The lid of a soldering oven has a cover that the operator swings up for every batch. A folded sheet forms its back, top and front; this part closes the right side as seen from the rear, which is the operator's left.

- Datum: the cover's lower rear edge, y forward, z up, in mm.
- The sheet is 2 mm 5052 aluminium. Its outer face runs through (0, 0), (0, 81), (240, 81), (270, 114), (520, 114) and (520, 0). The bend at (240, 81) has a 4 mm radius on that face, the others 6 mm.
- Two cross ribs of 6 mm aluminium end on the cheek, at y 471 to 477, z 86 to 112, and at y 512 to 518, z 42 to 68. Each can press on it with 155 N.
- Hands and sleeves brush the outer edge, which must not be sharp.
- The joint with the sheet should not show after painting.
- 30 a year, indoors.

This side wall has to follow a folded sheet exactly and offer a soft edge to the hand. A folded side in 2 mm sheet couldn't follow the step in the top without cuts and seams. I use a flat plate with the sheet's own outline, welded to its end.

The plate is 6 mm thick for the sake of its edge. The outer rim is rounded by 5 mm, and the last 1 mm stays square to meet the sheet, so the weld can be ground flush. The 6 mm corners of the outline are just large enough for that rounding. The lower edge stays flat, but with the cover up it faces the operator, and corners as the laser leaves them would miss the need for an edge that is not sharp. Both are broken by 0.5 mm along their whole length and round the ends. Where the 2 mm sheet joins, the weld fills the break.

The ribs' 155 N act in the plane of a plate 114 mm high, which hardly feels them.

5052 is the sheet's alloy: it welds well and takes the same paint. A laser cuts the outline, a rounding cutter on the mill runs along the rim, and a file breaks the lower corners. At 30 a year, a pressing tool would not pay.

The part in FreeCAD (millimetres):

```python
"""Right cheek."""

import math
import FreeCAD as App
import Part
from FreeCAD import Vector

X = Vector(1, 0, 0)
COVER_D = 520
COVER_LOW, COVER_HIGH, COVER_STEP, COVER_R, COVER_T = 81, 114, (240, 270), 6, 2
CHEEK_T, CHEEK_R, CHEEK_BREAK = 6, 5, 0.5


def cover_line(inset):
    """The cover's side view, so far inside its outer face."""
    shift = inset * math.tan(math.atan2(COVER_HIGH - COVER_LOW, COVER_STEP[1] - COVER_STEP[0]) / 2)
    low, high = COVER_LOW - inset, COVER_HIGH - inset
    return [(inset, 0), (inset, low), (COVER_STEP[0] + shift, low), (COVER_STEP[1] + shift, high), (COVER_D - inset, high), (COVER_D - inset, 0)]


side = 1

line = cover_line(0)
outline = [Vector(0, y, z) for y, z in line[::-1]]
cheek = Part.Face(Part.makePolygon(outline + outline[:1])).extrude(X * (side * CHEEK_T))
for point, radius in zip(line[1:-1], (COVER_R, COVER_R - COVER_T, COVER_R, COVER_R)):
    middle = Vector(side * CHEEK_T / 2, *point)
    corner = [e for e in cheek.Edges if e.CenterOfMass.distanceToPoint(middle) < 0.01]
    cheek = cheek.makeFillet(radius, corner)

# the outer rim, without its bottom edge
rim = [e for e in cheek.Edges if e.CenterOfMass.x * side > CHEEK_T - 0.01 and e.CenterOfMass.z > 0.01]
cheek = cheek.makeFillet(CHEEK_R, rim)

# the lower edge, which faces the operator when the cover is up
lower = [e for e in cheek.Edges if e.CenterOfMass.z < 0.01]
cheek = cheek.makeChamfer(CHEEK_BREAK, lower)

result = cheek
Part.show(result)
```
